This cover closes the outer end of a mower dock's raised head, carries the dock's circuit board, and lets the owner plug in the boundary wire under shelter. Heights are from the ground, widths from the middle, and depths outward from the base's two screw faces, which lie 53 mm either side and 132 up and take 4.2 × 13 mm tapping screws with 8 mm heads. The base's hood, 3 mm thick, has its outer rim through (229, 6), (207, 26), (177, 80), (144, 133), (88, 163) and (26, 173) mm (width, height). Its inner wall has an opening with corners (72, 15), (62, 64) and (42, 101) and a flat top, into which the mower's caster ball reaches to depth −14. The board's holes are at (97, 103) and (137, 59), depth 12, for 2.9 × 9.5 mm tapping screws. A 7 mm lead with a 10 mm grip neck comes down in the middle at depth 9, and a supply socket with an 8 mm neck sits 65 out on the side away from the board, 56 up, at depth −26. Rain and knocks are the loads; 20,000 a year.

The board has to stay dry while the ball and the owner's hand need an open passage. So the cover is a 3 mm face with a tunnel through it: a 2.5 mm sleeve that carries on from the base's opening and ends just behind its wall. The board sits outside the sleeve, in the closed part of the head.

The tunnel widens outward, which gives the hand room and lets the mould draw along it. Two side pins form the holes for the lead's grip, in the roof, and for the supply socket, in the wall away from the board. The edge follows the hood with a gap of 0.8 mm.

Each screw stands at the bottom of a 9 mm well with a 3 mm floor. The board has two 6 mm bosses, and a small fork with a 2.8 mm gap holds the boundary wire near the ground. PP matches the base in weathering and price.

The part in FreeCAD (millimetres):

```python
"""Head cover. x runs inward, y to the right, where the board is, and z up from the ground. The screw faces lie at x = -540, so a depth d is at x = -540 - d."""

import math
import FreeCAD as App
import Part
from FreeCAD import Vector

SKIN = 3.0  # wall of cover and base
DOCK_ROWS = [  # middle, edge of the deck, ridge, side band, rim; from the ramp to the crown of the head
    [(172, -10, 3.8), (172, 215, 5), (172, 228, 4.8), (172, 240, 4.2), (172, 251, 3.2)],
    [(80, -10, 5.2), (80, 212, 8.5), (80, 225, 8.3), (80, 239, 6.2), (80, 251, 3.2)],
    [(0, -10, 6.5), (0, 207, 11.6), (0, 220, 11.4), (0, 237, 7.8), (0, 251, 3.2)],
    [(-55, -10, 7.4), (-55, 203, 12.5), (-55, 216, 12.7), (-55, 235, 8.5), (-55, 250.5, 3.2)],
    [(-110, -10, 8.3), (-110, 198, 13.5), (-110, 211, 14), (-110, 232, 9.2), (-110, 250, 3.2)],
    [(-230, -10, 10.3), (-230, 187, 14.5), (-230, 202, 16), (-230, 228, 10.2), (-230, 249, 3.2)],
    [(-350, -10, 12.4), (-350, 174, 15), (-350, 191, 18), (-355, 222, 11.5), (-360, 248, 3.2)],
    [(-430, -10, 13.8), (-415, 163, 15.5), (-420, 183, 19.5), (-435, 218, 12.5), (-450, 247, 3.2)],
    [(-487, -10, 14.6), (-448, 158, 20), (-463, 180, 22), (-486, 214, 14), (-503, 245, 3.2)],
    [(-505, -10, 20), (-467, 154, 33), (-486, 175, 31), (-512, 204, 20), (-532, 229, 6)],
    [(-515, -10, 42), (-481, 147, 60), (-504, 167, 54), (-527, 189, 43), (-546, 207, 26)],
    [(-519, -10, 80), (-498, 132, 103), (-528, 151, 103), (-546, 168, 94), (-560, 177, 80)],
    [(-522, -10, 115), (-514, 108, 137), (-546, 122, 145), (-562, 136, 141), (-575, 144, 133)],
    [(-524, -10, 140), (-522, 66, 156), (-551, 74, 170), (-567, 82, 170), (-581, 88, 163)],
    [(-524, -30, 150), (-524, 20, 162), (-552, 22, 178), (-568, 24, 180), (-582, 26, 173)],
    [(-523, -60, 150), (-524, -20, 162), (-552, -22, 178), (-568, -24, 180), (-582, -26, 173)],
]
COVER_ROWS = [[(x, 0, z), (x + 2, 100, z), (x + 9, 230, z)] for x, z in ((-541, -5), (-557, 35), (-571, 80), (-580, 130), (-583, 180))]  # outer face of the dock's head
TUNNEL_MOUTH = [(132, -12, 2), (85, 68, 120), (53, 108, 28), (0, 110)]
TUNNEL_END = [(72, 15.1, 2), (62, 64, 120), (42, 101, 22), (0, 102)]
TUNNEL_X = -526
TUNNEL_STOP = [(-20, -503, -475), (15, -503, -475), (27, -513.5, -492), (50, -519, -500), (130, -527, -518)]  # its sleeve ends just behind the wall: z, and x in the middle and 80 to the side
HEAD_SCREW_Y, HEAD_SCREW_Z = 53, 132
WIRE_CLIP_Y = -22
GUIDE_RIDGE = [(0.6, 0), (0.6, 0), (0.6, 0), (0.6, 0), (0.57, 3.5), (0.49, 7), (0.41, 9.5), (0.35, 10), (0.35, 0)]  # row by row: its place across the deck, and its height
CLEAR = 4.6
SMALL_PILOT = 2.3
SMALL_BOSS_D = 6
WALL = 3.0
HEAD_BOSS_X = -540
LOOP_LEAD_X = -549
SUPPLY_LEAD = (-514, 56)
GRIP_NECK, INLET_NECK = 10, 8
DOCK_BOARD_X = -552
DOCK_BOARD_HOLES = [(97, 103), (137, 59)]


def lean(height, draft=1.0):
    return abs(height) * math.tan(math.radians(draft))


def cone(at, z0, z1, d0, d1=None):
    """Round about z, d0 across at z0 and d1 at z1."""
    d1 = d0 if d1 is None else d1
    (low, r0), (high, r1) = sorted([(z0, d0 / 2), (z1, d1 / 2)])
    base = Vector(at[0], at[1], low)
    return Part.makeCylinder(r0, high - low, base) if abs(r0 - r1) < 1e-6 else Part.makeCone(r0, r1, high - low, base)


def peg(at, tip, root, d, draft=1.0):
    """A drafted boss or core pin, d across at its tip."""
    return cone(at, tip, root, d, d + 2 * lean(root - tip, draft))


def screw_hole(at, mouth, end, d):
    """The drafted pilot of a tapping screw."""
    return cone(at, mouth, end, d + 0.05, d + 0.05 - 2 * lean(end - mouth, 0.55))


def outline(corners, z=0, grow=0.0):
    """A closed wire through corners (x, y) or (x, y, radius), grown outward."""
    points = [Vector(c[0], c[1], z) for c in corners]
    turn = math.copysign(1, sum(a.x * b.y - a.y * b.x for a, b in zip(points, points[1:] + points[:1])))
    ends = []
    for k, corner in enumerate(corners):
        p = points[k]
        a, b = (p - points[k - 1]).normalize(), (points[(k + 1) % len(points)] - p).normalize()
        p = p + Vector(a.y + b.y, -a.x - b.x, 0) * (turn * grow / (1 + a.dot(b)))
        r = corner[2] + grow * math.copysign(1, turn * a.cross(b).z) if len(corner) > 2 and corner[2] else 0
        half = a.getAngle(b) / 2
        if r > 0:
            ends.append((p - a * (r * math.tan(half)), p + (b - a).normalize() * (r * (1 / math.cos(half) - 1)), p + b * (r * math.tan(half))))
        else:
            ends.append((p,))
    edges = []
    for here, after in zip(ends, ends[1:] + ends[:1]):
        if len(here) > 1:
            edges.append(Part.Arc(*here).toShape())
        edges.append(Part.LineSegment(here[-1], after[0]).toShape())
    return Part.Wire(edges)


def box(x0, x1, y0, y1, r=0):
    return [(x0, y0, r), (x1, y0, r), (x1, y1, r), (x0, y1, r)]


def block(corners, tip, root, draft=1.0):
    """An outline extruded along z; it has its size at the tip and grows toward the root."""
    return Part.makeLoft([outline(corners, tip), outline(corners, root, lean(root - tip, draft))], True, True)


def blend(lines, cuts, steps):
    """Lines of points with more lines between them, on curves that are smooth except at the cuts."""
    out = [lines[0]]
    for first, last in zip([0, *cuts], [*cuts, len(lines) - 1]):
        run = lines[first:last + 1]
        spans = [sum((q - p).Length for p, q in zip(a, b)) ** 0.8 for a, b in zip(run, run[1:])]
        rates = [[(q - p) * (1 / h) for p, q in zip(a, b)] for a, b, h in zip(run, run[1:], spans)]
        slopes = [[(p * k + q * h) * (1 / (h + k)) for p, q in zip(a, b)] for a, b, h, k in zip(rates, rates[1:], spans, spans[1:])]
        slopes = [[r * 2 - s for r, s in zip(rates[0], slopes[0])], *slopes, [r * 2 - s for r, s in zip(rates[-1], slopes[-1])]] if slopes else rates * 2
        count = steps if len(run) > 2 else 1
        for k, h in enumerate(spans):
            for t in (i / count for i in range(1, count + 1)):
                out.append([a * ((1 + 2 * t) * (1 - t) ** 2) + p * (t * (1 - t) ** 2 * h) + b * (t * t * (3 - 2 * t)) + q * (t * t * (t - 1) * h)
                            for a, b, p, q in zip(run[k], run[k + 1], slopes[k], slopes[k + 1])])
    return out


def net(rows):
    """The rows filled in to a fine net of points."""
    rows = blend([[Vector(*p) for p in row] for row in rows], (), 3)
    columns = blend([list(c) for c in zip(*rows)], (), 3)
    return [list(r) for r in zip(*columns)]


def skin(rows, wall, inside=(-200, 0, -200)):
    """A sculpted wall: one loft through the rows, a second a wall's thickness toward the point inside, and the rim between them."""
    outer = net(rows)
    n, m = len(outer), len(outer[0])
    cells = [[(outer[i + 1][j + 1] - outer[i][j]).cross(outer[i][j + 1] - outer[i + 1][j]).normalize() for j in range(m - 1)] for i in range(n - 1)]
    wall *= math.copysign(1, sum(cells[i][j].dot(Vector(*inside) - outer[i][j]) for i in range(n - 1) for j in range(m - 1)))

    def under(i, j):
        near = [cells[a][b] for a in (i - 1, i) for b in (j - 1, j) if 0 <= a < n - 1 and 0 <= b < m - 1]
        mean = sum(near, Vector()) * (1 / len(near))
        return outer[i][j] + mean * (wall / mean.dot(mean))

    def lofted(points):
        wires = []
        for row in points:
            curve = Part.BSplineCurve()
            curve.interpolate(Points=row, Parameters=[float(k) for k in range(len(row))])
            wires.append(Part.Wire([curve.toShape()]))
        return Part.makeLoft(wires, False, False, False, 8)

    inner = [[under(i, j) for j in range(m)] for i in range(n)]
    outside, within = lofted(outer), lofted(inner)
    rim = [Part.makeRuledSurface(a, b) for a, b in zip(outside.Edges, within.Edges)]
    faces = Part.makeCompound(outside.Faces + within.Faces + rim)
    faces.sewShape()
    return Part.makeSolid(faces.Shells[0])


def left(row):
    return [(x, -y, z) for x, y, z in row]


def over_crown(rows):
    """Rows that start on the middle plane, continued to the left."""
    return [left(row)[:0:-1] + row for row in rows]


def up_to(tool, wall, way=(0, 0, -1)):
    """The part of a tool that lies on that side of the wall."""
    return max(tool.cut(wall).Solids, key=lambda s: s.CenterOfMass.dot(Vector(*way)))


FACING_NOSE = App.Placement(Vector(0, 0, 0), App.Rotation(Vector(0, 1, 0), Vector(0, 0, 1), Vector(1, 0, 0)))  # its x, y, z are the program's y, z, x


def facing_nose(shape):
    return shape.transformed(FACING_NOSE.toMatrix())


def front_view(half):
    """An outline (y, z) from its right half; corners on the middle plane are left out."""
    half = [c for c in half if c[0]]
    return half + [(-y, z, *r) for y, z, *r in reversed(half)]


def dock_net():
    """The right half of the dock, with the ridge that guides the caster."""
    rows = []
    for k, row in enumerate(DOCK_ROWS):
        middle, edge, *band = [Vector(*p) for p in row]
        share, high = GUIDE_RIDGE[min(k, len(GUIDE_RIDGE) - 1)]
        ridge = [middle + (edge - middle) * (share + step) + Vector(0, 0, lift) for step, lift in ((-0.075, 0), (0, high), (0.075, 0))]
        rows.append([middle, *ridge, edge, *band])
    return blend(rows, [1, 2, 3, 4, 5, 6, 7, 8], 3)


def head_outline(grow):
    rim = [Vector(p.y, p.z, 0) for p in (row[-1] for row in dock_net()[11:27])]
    rim = [p + Vector(a.y - b.y, b.x - a.x, 0).normalize() * -grow for a, p, b in zip([rim[0], *rim], rim, [*rim[1:], rim[-1]])]
    return [*rim, *[Vector(-p.x, p.y, 0) for p in reversed(rim)]]


def head_blank():
    face = skin(over_crown(COVER_ROWS), SKIN)
    arch = head_outline(-3.8)
    curve = Part.BSplineCurve()
    curve.interpolate(arch)
    edge = Part.Wire([curve.toShape(), Part.LineSegment(arch[-1], arch[0]).toShape()])
    edge.translate(Vector(0, 0, -600))

    def tunnel(grow):
        sections = [outline(front_view(TUNNEL_MOUTH), -590, grow), outline(front_view(TUNNEL_END), TUNNEL_X, grow + 0.8), outline(front_view(TUNNEL_END), -470, grow - 0.2)]
        return facing_nose(Part.makeLoft(sections, True, True))

    def beyond(y):
        points = [Vector(side if y else middle, y, z) for z, middle, side in TUNNEL_STOP] + [Vector(-440, y, 130), Vector(-440, y, -20)]
        return Part.makePolygon(points + points[:1])

    sleeve = up_to(tunnel(2.5), face, (1, 0, 0)).cut(Part.makeLoft([beyond(y) for y in (-80, 0, 80)], True, True))
    cover = face.fuse(sleeve)
    cover = cover.common(facing_nose(Part.Face(edge).extrude(Vector(0, 0, 130))))
    cover = cover.cut(tunnel(0))
    # Deep wells for its two screws, and bosses for the board
    wells = [(y, HEAD_SCREW_Z) for y in (-HEAD_SCREW_Y, HEAD_SCREW_Y)]
    pegs = [peg(at, HEAD_BOSS_X, -600, 13.4, 0.6) for at in wells] + [peg(at, DOCK_BOARD_X, -600, SMALL_BOSS_D, 0.6) for at in DOCK_BOARD_HOLES]
    cover = cover.fuse([up_to(facing_nose(tool), face, (1, 0, 0)) for tool in pegs])
    holes = [peg(at, HEAD_BOSS_X - WALL, -600, 9, 0.6) for at in wells]
    holes += [cone(at, HEAD_BOSS_X - 4, HEAD_BOSS_X, CLEAR) for at in wells]
    holes += [screw_hole(at, DOCK_BOARD_X, DOCK_BOARD_X - 9, SMALL_PILOT) for at in DOCK_BOARD_HOLES]
    cover = cover.cut([facing_nose(tool) for tool in holes])
    # A clip for the loop wire
    cover = cover.fuse([facing_nose(block(box(WIRE_CLIP_Y + s * 1.4, WIRE_CLIP_Y + s * 4, 1, 5.4, 0.8), -552, -543, 0.6)) for s in (-1, 1)])
    return cover.removeSplitter()


def head_cores():
    """The hole in the tunnel's roof for the loop lead, and the one in its left wall for the supply's inlet."""
    return [cone((LOOP_LEAD_X, 0), 100, 260, GRIP_NECK),
            Part.makeCylinder(INLET_NECK / 2, 232, Vector(SUPPLY_LEAD[0], -290, SUPPLY_LEAD[1]), Vector(0, 1, 0))]


result = head_blank().cut(head_cores())
Part.show(result)
```
